We need a curved track, about one centre, that slides in a housing while a carriage slides on it. Radii in mm.

Rollers run 40 either side of the middle. The housing's have axes at 645 and 606 and the carriage's outer ones at 580; these twelve are grooved, 24 in diameter, and roll on 6 mm steel wires 14 from their axes. Four smooth 22 mm rollers at 544 run on the inner face, which patients see. Rollers press with up to 700 N.

Seen from the track, housing rollers travel from -53.5 to 37 degrees and the carriage's from -43 to 37.5. An 8 mm thick rack has its back at 614 and teeth outward; a 6 mm one has its back at 572 and teeth inward, from -49.1 to 16.8 degrees; over its lowest 2.5 degrees the back slopes in to 566, to clear the run-out of a disc cutter. Each side of the track carries a 1 mm dark rubber strip from -45 to 38 degrees, with an M3 screw at either end. Both ends need stops. 100 a year.

Two pairs of rollers each grip a flange, so the section is an H: 555 to 631 mm in radius, with flanges 11 thick, 120 wide inside and 102 outside. I extrude it in 6063 with two hollow chambers in the web, roll it soft and then age it. Rolling can't hold a track's accuracy, so wire grooves, rack seats and the inner face, on which the smooth rollers run, are milled afterwards about one centre. The extrusion is 2 mm thicker on that face to allow for it.

It runs from -55 to 39 degrees. A roller's half width adds about 1.1 degrees to its travel, so all stay on.

The web is 56 mm wide, so the flange overhangs 12 mm to the wire. 700 N there, spread over 30 mm, is 14 MPa at the root, and 17 in the outer flange where the wire grooves on both sides leave 5 mm.

The inner face keeps one slit of 6.1 mm for the rack, which stops short of both ends. Four M5 threads in the ends hold the stops.

CAD program (FreeCAD, mm):

```python
"""Rail."""

import math
import FreeCAD as App
import Part
from FreeCAD import Vector

RAIL_IN, RAIL_OUT, FLANGE_T, INNER_HALF, OUTER_HALF, WAIST_HALF = 555, 631, 11, 60, 51, 28
RAIL_FROM, RAIL_TO, DARK_STRIP, STRIP_SCREW_IN = -55, 39, (-45, 38), 0.6
SLIT, SLIT_W, SLIT_CUTTER_D = (-51, 31), 6, 80  # its ends run out at the radius of the disc cutter
WIRE_D = 6
GAUGE = 40
WIRE_PLAY = 0.03
RACK_PLAY = 0.05
WIRE_RADII = (RAIL_IN, RAIL_IN + FLANGE_T, RAIL_OUT - FLANGE_T, RAIL_OUT)
OUTER_RACK_T = 8
INNER_RACK_BACK = 572
OUTER_RACK_BACK = 614
END_CAP_SCREW = (565, 20)
PITCH = {3: 0.5, 4: 0.7, 5: 0.8, 6: 1, 8: 1.25, 10: 1.5, 12: 1.75, 16: 2}
CORE = {3: 2.5, 4: 3.3, 5: 4.2, 6: 5, 8: 6.8, 10: 8.5, 12: 10.2, 16: 14}
POINT = 0.3  # height of a 118 degree drill point, in diameters
Z = Vector(0, 0, 1)


def sin(angle):
    return math.sin(math.radians(angle))


def cos(angle):
    return math.cos(math.radians(angle))


def polar(radius, angle):
    return radius * cos(angle), radius * sin(angle)


def drill(point, way, d, depth, blind=False):
    """Tools for a hole from the point, that way; a blind one ends in the drill's point."""
    tools = [Part.makeCylinder(d / 2, depth + (0.5 if blind else 1), point - way * 0.5, way)]
    if blind:
        tools.append(Part.makeCone(d / 2, 0, POINT * d, point + way * depth, way))
    return tools


def tap(point, way, m, depth, spare=3):
    """Tools for a blind thread at its major diameter, drilled so many pitches deeper."""
    return drill(point, way, CORE[m], depth + spare * PITCH[m], blind=True) + [Part.makeCylinder(m / 2, depth, point, way)]


def sweep_about_z(section, span):
    """An arc about z, between two angles, of a (radius, z) section."""
    points = [Vector(*polar(r, span[0]), z) for r, z in section]
    face = Part.Face(Part.makePolygon(points + points[:1]))
    return face.revolve(Vector(0, 0, 0), Z, span[1] - span[0])


def both_sides(half):
    return half + [(r, -z) for r, z in reversed(half)]


WIRE_GROOVE, RACK_SLOT, SLIT_HALF = WIRE_D / 2 + WIRE_PLAY, OUTER_RACK_T / 2 + RACK_PLAY, SLIT_W / 2 + RACK_PLAY
SLIT_PATH_R = INNER_RACK_BACK - SLIT_CUTTER_D / 2
RUN_OUT = math.degrees(math.acos((RAIL_IN ** 2 + SLIT_PATH_R ** 2 - SLIT_CUTTER_D ** 2 / 4) / (2 * RAIL_IN * SLIT_PATH_R)))
SLIT_PATH = (SLIT[0] + RUN_OUT, SLIT[1] - RUN_OUT)


def rail_section():
    """(radius, z) corners of the H section. The wires' grooves and the outer rack's slot are milled after rolling, and so are square"""
    slot = RACK_SLOT

    def groove(radius, into, way):
        return [(radius + into * depth * WIRE_GROOVE, GAUGE + way * across * WIRE_GROOVE) for depth, across in ((0, -1), (1, -1), (1, 1), (0, 1))]

    r0, r1, r2, r3 = WIRE_RADII
    half = [(r0, INNER_HALF - 2), (r0 + 2, INNER_HALF), (r1 - 2, INNER_HALF), (r1, INNER_HALF - 2),
            *groove(r1, -1, -1), (r1, WAIST_HALF), (r2, WAIST_HALF), *groove(r2, 1, 1), (r2, OUTER_HALF - 2), (r2 + 2, OUTER_HALF), (r3 - 2, OUTER_HALF), (r3, OUTER_HALF - 2),
            *groove(r3, -1, -1), (r3, slot), (OUTER_RACK_BACK, slot)]
    return both_sides(half)


RAIL_VOIDS = [[(r, s * z) for r, z in ((576, 10), (582, 4), (610, 4), (616, 10), (622, 10), (622, 23), (576, 23))] for s in (-1, 1)]


def slit_sweep():
    """All that the disc cutter passes through along its path."""
    def at(radius, angle):
        return Vector(*polar(radius, angle), -SLIT_HALF)

    start, end = SLIT_PATH
    middle = (start + end) / 2
    near, far = INNER_RACK_BACK - SLIT_CUTTER_D, INNER_RACK_BACK
    start_tip = at(SLIT_PATH_R, start) + Vector(*polar(SLIT_CUTTER_D / 2, start - 90), 0)
    end_tip = at(SLIT_PATH_R, end) + Vector(*polar(SLIT_CUTTER_D / 2, end + 90), 0)
    arcs = [
        Part.Arc(at(far, start), at(far, middle), at(far, end)),
        Part.Arc(at(far, end), end_tip, at(near, end)),
        Part.Arc(at(near, end), at(near, middle), at(near, start)),
        Part.Arc(at(near, start), start_tip, at(far, start)),
    ]
    return Part.Face(Part.Wire([arc.toShape() for arc in arcs])).extrude(Vector(0, 0, 2 * SLIT_HALF))


def end_screws():
    """Mouth and way of the four screws in the rail's ends."""
    return [(Vector(*polar(END_CAP_SCREW[0], angle), s * END_CAP_SCREW[1]), Vector(*polar(1, angle + into), 0)) for angle, into in ((RAIL_FROM, 90), (RAIL_TO, -90)) for s in (-1, 1)]


STRIP_SCREWS = [polar((RAIL_IN + RAIL_OUT) / 2, a) for a in (DARK_STRIP[0] + STRIP_SCREW_IN, DARK_STRIP[1] - STRIP_SCREW_IN)]

part = sweep_about_z(rail_section(), (RAIL_FROM, RAIL_TO))
cuts = [sweep_about_z(void, (RAIL_FROM - 1, RAIL_TO + 1)) for void in RAIL_VOIDS]
cuts.append(slit_sweep())
for mouth, way in end_screws():
    cuts += tap(mouth, way, 5, 12)
for s in (-1, 1):
    for x, y in STRIP_SCREWS:
        cuts += drill(Vector(x, y, s * WAIST_HALF), Vector(0, 0, -s), 3, 5)
for tool in cuts:
    part = part.cut(tool)

result = part.removeSplitter()
Part.show(result)
```
